This plate carries one pole's DC switchgear, about 15 kg, in a charger cabinet; the same piece must serve plus and minus, so 1,000 are needed a year. From the middle of the lower mounting bolts (x across, then height, mm), M6 bolts at (±130, 0) and (±130, 582) hold it on rails 40 mm high, and the other pole's plate has its centre 340 mm away. Contactors, each on two M5 screws at opposite corners of a 48 mm square (lower left and upper right, but the other two corners at height 390), stand at (±90, 85), (0, 135), (-90, 185), (0, 235), (90, 285) and, at height 390, x = ±45 and ±135; M8 insulators stand at x = ±45 and ±135 on heights 85, 345, 435 and 535, and at (±45, 135), (-135, 185), (45, 185), (±135, 235), (-45, 285) and (135, 285); M5 shield pillars stand at (±90, 25) and (±90, 552).

The plate needs 48 threads, and once it is mounted nobody can hold a nut behind it. We punch 3 mm galvanised sheet on a turret press, which also draws and taps a collar at each thread. That gives 5 mm of thread for M5 and 6 mm for M8, where the bare sheet would give 3 mm.

All collars point backward, so the front stays flat for contactors and insulators. They must miss the rails: the lowest, under the shield pillars, clear the rail's edge by 1 mm.

At 338 mm wide the plate leaves 2 mm to its neighbour. It is 622 mm high and covers both rails fully. The four mounting holes are 6.6 mm. Small cut corners take off the sharp points. The zinc layer is enough indoors, so no paint gets into the threads.

The model, in FreeCAD:

```python
"""DC plate, seen from the front: x from its middle, y up from the ground under the cabinet's plinth (the lower mounting bolts are at y = 1170), z = 0 on the front face."""

import FreeCAD as App
import Part
from FreeCAD import Vector

STOUT = 3
CROSS_H = 40
HIGH_BOLT_X = (40, 300)
HIGH_RAILS_Z = (1170, 1752)
PLATE = STOUT
PLATE_CUT = 5
DC_PLATE_X = sum(HIGH_BOLT_X) / 2
DC_PLATE_W = 338
BUS_PITCH = 90
BUS_X = [(k - 1.5) * BUS_PITCH for k in range(4)]
RELAY_HOLE = 24
LINKS = [(0, 1, 0, 1255), (2, 3, 2, 1255), (1, 2, 1, 1305), (0, 2, 0, 1355), (0, 3, 1, 1405), (1, 3, 2, 1455)]  # bus, bus, gap that holds the contactor, height
BUS_TOP_Z = 1515
FUSE_HOLES = 100
OUTPUT_Z = BUS_TOP_Z + BUS_PITCH / 2
FUSE_Z = (BUS_TOP_Z + BUS_PITCH, BUS_TOP_Z + BUS_PITCH + FUSE_HOLES)
DC_PILLARS = [(x, z) for x in (-BUS_PITCH, BUS_PITCH) for z in (1195, 1722)]
Z = Vector(0, 0, 1)
CLEAR = {3: 3.4, 4: 4.5, 5: 5.5, 6: 6.6, 8: 9, 10: 11, 12: 14}


def drill(shape, spots, d, reach=2500):
    """Round holes square to the XY plane, as far as reach to both sides of it."""
    return shape.cut([Part.makeCylinder(d / 2, 2 * reach, Vector(x, y, -reach), Z) for x, y in spots])


def collars(shape, spots, d, t):
    """Plunged and tapped holes in a sheet of thickness t; the collars stand at its back."""
    height = min(d - t, t)
    rings = [Part.makeCylinder((d + t) / 2, height, Vector(x, y, -t - height), Z) for x, y in spots]
    return drill(shape.multiFuse(rings).removeSplitter(), spots, d)


def clipped(x0, x1, y0, y1, z, cut):
    points = [
        (x0 + cut, y0), (x1 - cut, y0), (x1, y0 + cut), (x1, y1 - cut),
        (x1 - cut, y1), (x0 + cut, y1), (x0, y1 - cut), (x0, y0 + cut),
    ]
    return Part.Face(Part.makePolygon([Vector(x, y, z) for x, y in points + points[:1]]))


def mounting_plate(width, z0, z1, threads):
    """The collars of its M5 threads stand at the back."""
    sheet = clipped(-width / 2, width / 2, z0, z1, -PLATE, PLATE_CUT).extrude(Z * PLATE)
    return collars(sheet, threads, 5, PLATE)


HIGH_PANEL_Z = (HIGH_RAILS_Z[0] - CROSS_H / 2, HIGH_RAILS_Z[1] + CROSS_H / 2)
DC_PLATE_BOLTS = [(x - DC_PLATE_X, z) for x in HIGH_BOLT_X for z in HIGH_RAILS_Z]
LINK_RELAYS = [(BUS_X[gap] + BUS_PITCH / 2, z) for _, _, gap, z in LINKS]
OUTPUT_RELAYS = [(x, OUTPUT_Z) for x in BUS_X]
RELAY_SCREWS = [(x + s * RELAY_HOLE, z + s * RELAY_HOLE) for x, z in LINK_RELAYS for s in (-1, 1)]
RELAY_SCREWS += [(x - s * RELAY_HOLE, z + s * RELAY_HOLE) for x, z in OUTPUT_RELAYS for s in (-1, 1)]
LINK_POSTS = [(BUS_X[bus], z) for a, b, _, z in LINKS for bus in (a, b)]
TOP_POSTS, FUSE_POSTS = [(x, BUS_TOP_Z) for x in BUS_X], [(x, z) for x in BUS_X for z in FUSE_Z]

plate = mounting_plate(DC_PLATE_W, *HIGH_PANEL_Z, RELAY_SCREWS + DC_PILLARS)
plate = drill(plate, DC_PLATE_BOLTS, CLEAR[6])
plate = collars(plate, LINK_POSTS + TOP_POSTS + FUSE_POSTS, 8, PLATE)

result = plate
Part.show(result)
```
